A stand on a lathe's iron bed holds the tail bearing, 20 x 42 x 12, of a splined shaft that weighs 1.9 kg, turns at up to 8,000 rpm and is held lengthwise by its other bearings, 516 mm away; the shaft's belt pulls 480 mm from the stand, so only about 7% of that pull arrives here. The shaft's axis lies 248 above a machined pad, which ends 35 mm to one side of it, while on the other side a slide passes 56 mm from the axis, and an arm of that slide stops 21 mm in front of the bearing's front face. The stand comes off whenever the belts are changed and must return to the same line; oil mist surrounds it, and 300 are needed a year.

Little force arrives here, but the shaft is fast, so the stand has to be stiff and in line. I cast it in GJL-300, as an angle: an upright leg 20 thick, a foot, and a 12 mm rib between them. The mould parts through the middle of the rib, and both pockets open sideways, so no core is needed.

Only the sole, the front face, the screw seats and the holes are machined. The bearing's seat is bored 42 and 13 deep for a bearing of 12. That leaves 1 mm for the shaft to grow; 40 K of warming takes 516 × 0.0000115 × 40 = 0.24 mm. About 12 mm of iron surrounds the seat.

The body is 66 wide, 33 each side of the axis, which keeps it on the pad and 23 clear of the slide. Two M8 screws hold the foot, one each side of the rib. Behind them two 6 mm dowels bring the stand back into line after a belt change. The stand can only leave lengthwise, off the bearing, so these dowels must be drawn first. They reach 20 mm up into the foot and end flush with its top, where a plain pin would give no grip and the stand couldn't come off. So I chose 6 x 40 pins with an M4 pulling thread in their upper ends: an M4 stud is screwed into each one, and a nut on the stud, turned down against a sleeve that stands on the foot, draws the pin the 20 mm out of the bed.

The part in build123d (millimetres):

```python
"""Jack stand, for the tail bearing of the splined jackshaft.

Drawn in the lathe's coordinates, z up: the pad lies at z = 802, the shaft's axis at y = 810 and z = 1050, and the stand's front face at x = 1938.
"""

import math
from dataclasses import dataclass, replace
from build123d import *

BAR_Y = 620
BAR_Z = 1050
JACK_OFFSET = 190  # jackshaft behind the bar
JACK_Y = BAR_Y + JACK_OFFSET
LENGTH = 2450
PAD_Z = 802
DRAFT = 1.5
FILLET = 4
STOCK = 3
CUT = Mode.SUBTRACT
WAYS = {"+x": (1, 0, 0), "-x": (-1, 0, 0), "+y": (0, 1, 0), "-y": (0, -1, 0), "+z": (0, 0, 1), "-z": (0, 0, -1)}
CLEARANCE = {3: 3.4, 4: 4.5, 5: 5.5, 6: 6.6, 8: 9, 10: 11, 12: 13.5, 16: 17.5}
COUNTERBORE = {3: 6.5, 4: 8, 5: 10, 6: 11, 8: 15, 10: 18, 12: 20, 16: 26}


def point(axis, w, u, v):
    return Vector(*{"x": (w, u, v), "y": (u, w, v), "z": (u, v, w)}[axis])


def facing(way, w, u, v):
    """A place whose z points the given way."""
    return Plane(point(way[1], w, u, v), x_dir=point(way[1], 0, 1, 0), z_dir=WAYS[way]).location


def grid(us, vs):
    return [(u, v) for u in us for v in vs]


def rect(u0, u1, v0, v1, r=0):
    return [(u0, v0, r), (u1, v0, r), (u1, v1, r), (u0, v1, r)]


def rounded(corners, radii, closed):
    """Lines through the corners, joined by tangent arcs."""
    spans = []
    for k, (corner, r) in enumerate(zip(corners, radii)):
        if not r:
            spans.append((corner, None, corner))
            continue
        back, on = (corners[k - 1] - corner).normalized(), (corners[(k + 1) % len(corners)] - corner).normalized()
        half = math.acos(back.dot(on)) / 2
        reach = r / math.tan(half)
        spans.append((corner + back * reach, corner + (back + on).normalized() * (r / math.sin(half) - r), corner + on * reach))
    edges = []
    for k, (start, middle, end) in enumerate(spans):
        if middle is not None:
            edges.append(Edge.make_three_point_arc(start, middle, end))
        following = spans[(k + 1) % len(spans)][0]
        if (closed or k + 1 < len(spans)) and (following - end).length > 1e-6:
            edges.append(Edge.make_line(end, following))
    return Wire(edges)


def sketch(axis, w, corners):
    """A face through corners (u, v) or (u, v, radius)."""
    return Face(rounded([point(axis, w, *c[:2]) for c in corners], [c[2] if len(c) > 2 else 0 for c in corners], True))


def turned(axis, profile, at=(0, 0), mode=Mode.ADD):
    """A body of revolution through (w, diameter) or (w, diameter, radius)."""
    corners = [(profile[0][0], 0), *profile, (profile[-1][0], 0)]
    section = rounded([point(axis, c[0], at[0] + c[1] / 2, at[1]) for c in corners], [c[2] if len(c) > 2 else 0 for c in corners], True)
    revolve(Face(section), Axis(point(axis, 0, *at), point(axis, 1, 0, 0)), mode=mode)


def stepped(axis, start, steps, at=(0, 0), mode=Mode.ADD):
    """A shaft or bore from start through steps of (diameter, end)."""
    starts = [start] + [end for _, end in steps]
    turned(axis, [(w, d) for (d, end), begin in zip(steps, starts) for w in (begin, end)], at, mode)


def drafted(axis, w0, w1, corners, edge=FILLET, angle=DRAFT, mode=Mode.ADD):
    """A cast body that narrows from its outline at w0 to rounded edges at w1."""
    plane = Plane(facing(("+" if w1 > w0 else "-") + axis, w0, 0, 0))
    body = Solid.extrude(sketch(axis, w0, corners), point(axis, w1 - w0, 0, 0))
    if angle:
        body = body.draft(body.faces().filter_by(plane, reverse=True), plane, angle)
    if edge:
        body = body.fillet(edge, body.faces().sort_by(Axis(plane.location))[-1].edges())
    add(body, mode=mode)


def hollow(axis, mouth, floor, corners, edge=FILLET, angle=DRAFT):
    """A cast pocket, with its outline at the mouth."""
    drafted(axis, mouth, floor, corners, edge, angle, CUT)


@dataclass
class Cut:
    """What a cutter takes off a casting from one side, down to a floor: the whole face, or an outline less its islands."""
    way: str
    floor: float
    outline: list = None
    islands: tuple = ()


def machine(*cuts):
    with BuildPart() as chips:
        for cut in cuts:
            area = sketch(cut.way[1], cut.floor, cut.outline or rect(-LENGTH, LENGTH, -LENGTH, LENGTH))
            for island in cut.islands:
                area -= sketch(cut.way[1], cut.floor, island)
            extrude(area, amount=LENGTH, dir=WAYS[cut.way])
    add(chips.part, mode=CUT)


@dataclass
class Screws:
    head: str
    d: int
    length: int
    grip: float
    places: list
    sunk: float = 0

    def at(self, *frames):
        return replace(self, places=[frame * place for frame in frames for place in self.places])


def caps(d, length, grip, way, w, spots, sunk=0):
    return Screws("Cap", d, length, grip, [facing(way, w, u, v) for u, v in spots], sunk)


def sink(screws, d, top, bottom, mode=CUT):
    with Locations(*[place * Pos(0, 0, (top + bottom) / 2) for place in screws.places]):
        Cylinder(d / 2, top - bottom, mode=mode)


def drill(*patterns):
    for screws in patterns:
        sink(screws, CLEARANCE[screws.d], 0, -screws.grip)
        if screws.sunk:
            sink(screws, COUNTERBORE[screws.d], screws.sunk, 0)


@dataclass
class Dowels:
    """Pins on a joint, half in each piece."""
    d: int
    length: int
    places: list

    def at(self, frame):
        return replace(self, places=[frame * place for place in self.places])


def dowels(d, length, z, spots):
    return Dowels(d, length, [Pos(x, y, z) for x, y in spots])


JACK_STAND_SCREWS = caps(8, 35, 20, "+z", PAD_Z + 20, grid((1980,), (JACK_Y - 20, JACK_Y + 20)))
JACK_STAND_DOWELS = dowels(6, 40, PAD_Z, grid((1997,), (JACK_Y - 20, JACK_Y + 20)))  # with a pulling thread M4 on top: they are drawn before the stand comes off
JACK_STAND_SEATS = [Cut(way, JACK_Y + 11 * sum(WAYS[way]), rect(1965, 2030, PAD_Z + 20, PAD_Z + 45, 6.5)) for way in ("-y", "+y")]


def jack_stand_casting():
    # An angle with a rib between its screws
    front, sole = 1938 - STOCK, PAD_Z - STOCK - 1
    with BuildPart() as casting:
        for side in (-1, 1):
            drafted("y", JACK_Y, JACK_Y + side * 33, [(front, sole, 6), (2008, sole, 6), (2008, PAD_Z + 32, 10), (1964, 1000, 30), (1964, BAR_Z + 33, 6), (front, BAR_Z + 33, 6)])
            hollow("y", JACK_Y + side * 34, JACK_Y + side * 6, rect(1958, 2030, PAD_Z + 20 + STOCK, 1005, 10))
    return casting.part


# Tail bearing of the jackshaft; it floats 1 short of the shoulder
with BuildPart() as piece:
    add(jack_stand_casting())
    machine(Cut("-z", PAD_Z), Cut("-x", 1938), *JACK_STAND_SEATS)
    stepped("x", 1938, [(42, 1951), (36, 1970)], (JACK_Y, BAR_Z), CUT)
    drill(JACK_STAND_SCREWS)
    sink(JACK_STAND_DOWELS, 6.02, 20, 0)

result = piece.part
```
